Hand tile nippers need 30,000 of this lever a year and as many mates, which have the same outline, lie turned over about the x axis and cross it at the pivot. From the pivot, with x running back along the handle and the jaw below, it carries: an 8.85 mm journal with a flush 90 degree head 11.85 mm across; a carbide tip 16 × 5 × 3 mm, its edge at x -28.5, y -1.5, with 0.2 mm for the joint; a spring end of 5.5 mm bore at x 42, seated at y 6.8; and a curved handgrip 15 mm thick from x 54 to 176. From this pose the pair opens 18 degrees and closes 2 degrees to positive stops, among wet tile dust, and must survive a 500 N squeeze at x 140, which puts 2.46 kN on the edge, even at its corner.

The jaws must oppose each other in one plane, so I halve the lever to 6 mm at the crossing and centre the jaw on the lap face. One forging then makes both levers. It is 42CrMo4, hardened to about 45 HRC, with 7 degrees of draft.

A corner bite acts 11 mm from the lap's middle and bends it sideways, so a 5 mm root joins lap and jaw. The jaw widens to about 17 mm to back the whole tip, which sits in a milled ledge with steel below and behind.

The bore is 9 mm, reamed before hardening and left unground; 0.15 mm of play is cheap and harmless here. A forged 5 mm post centres the spring, and its milled end butts on the mate's post as the closing stop. A flat on the heel and a shoulder beside the lap stop the opening.

The tang tapers with the bending moment, along one arc of 441 mm radius, so the curved grip can slide on. A shallow recess lies in the outer face.

CAD program (FreeCAD, mm):

```python
"""Upper lever."""

import math
import FreeCAD as App
import Part
from FreeCAD import Vector

OPEN, SHUT = 18, 2  # degrees from the pose drawn here to the opening and the closing stop
EDGE_X, EDGE_Y = -28.5, -1.5
JAW = [(-10.5, -10.8, 3.5), (-16.5, -9.8, 4), (-21, -4.5, 15), (-30.5, -1, 2.5), (-29, -15, 45), (-24.5, -27.5, 3), (-7, -25.5, 40)]
HEEL, CROTCH = (4.6, -21, 12), (11.5, 1.2, 9)
TANG = [(111.5, 20.9, 390), (172, 17.3, 1.8), (172.4, 21.7, 1.8), (111.5, 27, 470), (54, 19.5, 60)]
BACK = [(12, 16, 60), (-8.5, 11.5, 13)]
DRAFT, EDGE_R, STOCK = 7, 1.2, 1.3
LAP_T, JAW_T = 6, 7  # half thickness at the lap and at the jaw
SHANK = [(14, LAP_T, 100), (54, 4.2, 20), (64, 3.7, 20), (180, 3, 0)]  # x, half thickness, radius
RAMP = [(5, STOCK, 4), (9, 2.8, 4), (38, 4.7, 30)]  # the shank's underside drops from the lap
STEP_AT, STEP_SLANT, STEP_R = (-12.3, -11), 25, 2  # where the jaw steps up from its arm
LAP_STEP, FACE_STEP = (2.5, STOCK, 60), (0, LAP_T, 35)  # on the lap side and the outer face: place and height of the foot, slope
FLARE_AT = (12, 7)  # the jaws widen equally to both sides of the lap
FLARE = [(36, JAW_T, 3), (39, 8.2, 2), (60, 10.2, 0)]  # up to the crest and on: distance from FLARE_AT, half thickness, radius
RECESS, RECESS_DEPTH, RECESS_DRAFT = [(-5.5, -7.5, 2), (-8.5, -15, 5), (-6, -22.5, 1.5), (1, -19, 5), (4, -9, 2)], 1, 30
POST_X, SEAT_Y = 42, 6.8
POST_D, SEAT_D = 5, 8
POST = [(0, -0.7, 0), (POST_D / 2 - 0.3, -0.4, 0.8), (POST_D / 2, SEAT_Y - 0.1, 0.4), (SEAT_D / 2, SEAT_Y + 0.1, 0.3), (SEAT_D / 2 - 0.2, 11, 0), (0, 11, 0)]  # post and spring seat, with their draft
JOURNAL_D = 9
HEAD_SINK = 1.5
ROOT_R, SHOULDER_ROOT_R = 5, 1  # where the lap meets the jaw and the shank
HEEL_FLAT, HEEL_CHAMFER = [(1.5, -24), (11.3, -3.5)], 0.8  # opening stop: this milled flat lands on the other lever's shoulder
SHOULDER_SHARE, SHOULDER_R, RELIEF_TO = 0.6, 3, (17, -1)
TIP_L = 16
TIP_H = 5
TIP_T = 3
BRAZE_GAP = 0.2
LEDGE = (EDGE_X + TIP_T + BRAZE_GAP, EDGE_Y - TIP_H - BRAZE_GAP)

ORIGIN, Z_AXIS = Vector(0, 0, 0), Vector(0, 0, 1)


def rounded(corners):
    """A face through corners (x, y, radius)."""
    points = [Vector(x, y, 0) for x, y, _ in corners]
    bends = []
    for before, point, after, (_, _, radius) in zip(points[-1:] + points, points, points[1:] + points[:1], corners):
        if not radius:
            bends.append((point, None, point))
            continue
        back, onward = (before - point).normalize(), (after - point).normalize()
        half_angle = back.getAngle(onward) / 2
        setback = radius / math.tan(half_angle)
        middle = point + (back + onward).normalize() * (radius / math.sin(half_angle) - radius)
        bends.append((point + back * setback, middle, point + onward * setback))
    edges = []
    for (start, middle, end), following in zip(bends, bends[1:] + bends[:1]):
        if middle is not None:
            edges.append(Part.Arc(start, middle, end).toShape())
        edges.append(Part.makeLine(end, following[0]))
    return Part.Face(Part.Wire(edges))


def above(profile):
    """All that lies over a side profile of (x, z, radius)."""
    face = rounded([*profile, (profile[-1][0], 15, 0), (profile[0][0], 15, 0)])
    return face.rotated(ORIGIN, Vector(1, 0, 0), 90)


def turned(x, y, degrees):
    a = math.radians(degrees)
    return Vector(x * math.cos(a) - y * math.sin(a), x * math.sin(a) + y * math.cos(a), 0)


def drafted(corners, height, degrees):
    """Stands on the parting plane, and leans in all round. The corners run counterclockwise."""
    lean = height * math.tan(math.radians(degrees))
    points = [Vector(x, y, 0) for x, y, _ in corners]
    sides, rails = [], []
    for before, point, after, (_, _, radius) in zip(points[-1:] + points, points, points[1:] + points[:1], corners):
        along, onward = (point - before).normalize(), (after - point).normalize()
        turn = math.atan2(along.cross(onward).z, along.dot(onward))
        setback = radius * math.tan(abs(turn) / 2)
        # Both ends of the round, at the foot and at the top
        for foot, way in ((point - along * setback, along), (point + onward * setback, onward)):
            rails.append((foot, foot + Vector(-way.y * lean, way.x * lean, height)))
        # The round itself is part of a cone
        hand = math.copysign(1, turn)
        outward = Vector(along.y * hand, -along.x * hand, 0)
        centre = rails[-2][0] - outward * radius
        sides.append(Part.makeLine(*rails[-2]).revolve(centre, Vector(0, 0, hand), math.degrees(abs(turn))))
    for (a, a_top), (b, b_top) in zip(rails[1::2], rails[2::2] + rails[:1]):
        sides.append(Part.Face(Part.makePolygon([a, b, b_top, a_top, a])))
    caps = []
    for z in (0, height):
        rim = [e for f in sides for e in f.Edges if abs(e.CenterOfMass.z - z) < 0.001]
        caps.append(Part.Face(Part.Wire(Part.sortEdges(rim)[0])))
    skin = Part.makeCompound(sides + caps)
    skin.sewShape()
    return Part.Solid(skin.Shells[0])


def round_top(half):
    """Rounds the edges between the top of one die's half and its flanks."""
    top = [f for f in half.Faces if min(v.Z for v in f.Vertexes) > 1]
    edges = [e for f in top for e in f.Edges]
    return half.makeFillet(EDGE_R, [e for e in edges if sum(e.isSame(other) for other in edges) == 1])


def forged_half(step, shank):
    """What one die forms, standing on the parting plane."""
    foot, lap, slope = step
    grade = math.tan(math.radians(slope))
    half = drafted([*JAW, HEEL, CROTCH, *TANG, *BACK], 11, DRAFT)
    flare = above([(0, JAW_T, 0), *FLARE]).revolve(ORIGIN, Z_AXIS, 360)
    half = half.cut(flare.translated(Vector(*FLARE_AT, 0)))

    step_at, across = Vector(*STEP_AT, 0), turned(1, 0, STEP_SLANT)
    rise = (
        above([(foot - (12 - lap) / grade, 12, 0), (foot, lap, STEP_R), (40, lap, 0)])
        .translated(Vector(0, -50, 0))
        .extrude(Vector(0, 100, 0))
        .rotated(ORIGIN, Z_AXIS, STEP_SLANT)
        .translated(step_at)
        .cut(Part.makeBox(100, 200, 100, Vector(1, -100, -50)))
    )
    over_shank = above([(0, lap, 0), *shank]).translated(Vector(0, -40, 0)).extrude(Vector(0, 80, 0))

    def on_brink(point):
        """Whether a point lies on the step's slope, no lower than the jaw's top."""
        x = (point - step_at).dot(across)
        return point.z > JAW_T - 0.01 and abs(foot - (point.z - lap) / grade - x) < 0.001

    half = half.cut(rise.fuse(over_shank).removeSplitter())
    half = half.makeFillet(STEP_R, [e for e in half.Edges if all(on_brink(v.Point) for v in e.Vertexes)])
    return round_top(half)


def make_forging():
    recess = drafted(RECESS, RECESS_DEPTH, RECESS_DRAFT).mirror(ORIGIN, Z_AXIS).translated(Vector(0, 0, LAP_T))
    post = rounded(POST).revolve(ORIGIN, Vector(0, 1, 0), 360).translated(Vector(POST_X, 0, 0))
    return (
        forged_half(FACE_STEP, SHANK)
        .fuse(forged_half(LAP_STEP, RAMP + SHANK[1:]).mirror(ORIGIN, Z_AXIS))
        .cut(recess)
        .fuse(post)
    )


def lap_corners():
    """Along the step on the jaw, then along the shoulder on which the other lever's heel lands when open."""
    along, step = turned(0, 20, STEP_SLANT), Vector(*STEP_AT, 0)
    heel, crotch = (turned(x, -y, -OPEN) for x, y in HEEL_FLAT)
    return [step + along, step - along, Vector(RELIEF_TO[0], -30, 0), Vector(*RELIEF_TO, 0), heel + (crotch - heel) * SHOULDER_SHARE, heel]


bore_d = JOURNAL_D
sink = HEAD_SINK

lap = rounded([(p.x, p.y, r) for p, r in zip(lap_corners(), (0, 0, 0, 0, SHOULDER_R, 0))]).extrude(Vector(0, 0, -2 * JAW_T))
jaw_root = min(lap.Edges, key=lambda e: e.CenterOfMass.distanceToPoint(Vector(*STEP_AT, 0)))
lap = lap.makeFillet(ROOT_R, [jaw_root])
shoulder = App.BoundBox(0, 0, -0.1, 20, 30, 0.1)
lap = lap.makeFillet(SHOULDER_ROOT_R, [e for e in lap.Edges if shoulder.isInside(e.CenterOfMass)])

lever = make_forging().cut(lap)
lever = lever.cut(Part.makeCylinder(bore_d / 2, 2 * JAW_T, Vector(0, 0, -JAW_T)))
lever = lever.cut(Part.makeCone(bore_d / 2, bore_d / 2 + sink, sink, Vector(0, 0, LAP_T - sink)))

# The flat on the heel; its chamfer clears the root of the other lever's shoulder
start, end = (Vector(x, y, 0) for x, y in HEEL_FLAT)
run = end - start
outward = Vector(run.y, -run.x, 0).normalize()
profile = [(-HEEL_CHAMFER, 0), (2, 0), (2, JAW_T), (0, JAW_T), (0, HEEL_CHAMFER)]
points = [end + outward * x + Vector(0, 0, z) for x, z in profile]
lever = lever.cut(Part.Face(Part.makePolygon(points + points[:1])).extrude(start - end))

# The ends of the two posts butt as the closing stop
lever = lever.cut(
    Part.makeBox(2 * POST_D, POST_D, 2 * POST_D, Vector(POST_X - POST_D, -POST_D, -POST_D))
    .rotated(ORIGIN, Z_AXIS, SHUT / 2)
)

# Ledge for the tip, and the flat that brings the jaw's front flush with it
lever = lever.cut(Part.makeBox(2 * TIP_T, 2 * TIP_H, 2 * TIP_L, Vector(LEDGE[0] - 2 * TIP_T, LEDGE[1], -TIP_L)))
lever = lever.cut(Part.makeBox(20, 100, 50, Vector(EDGE_X - 20, -50, -25)))

result = lever
Part.show(result)
```
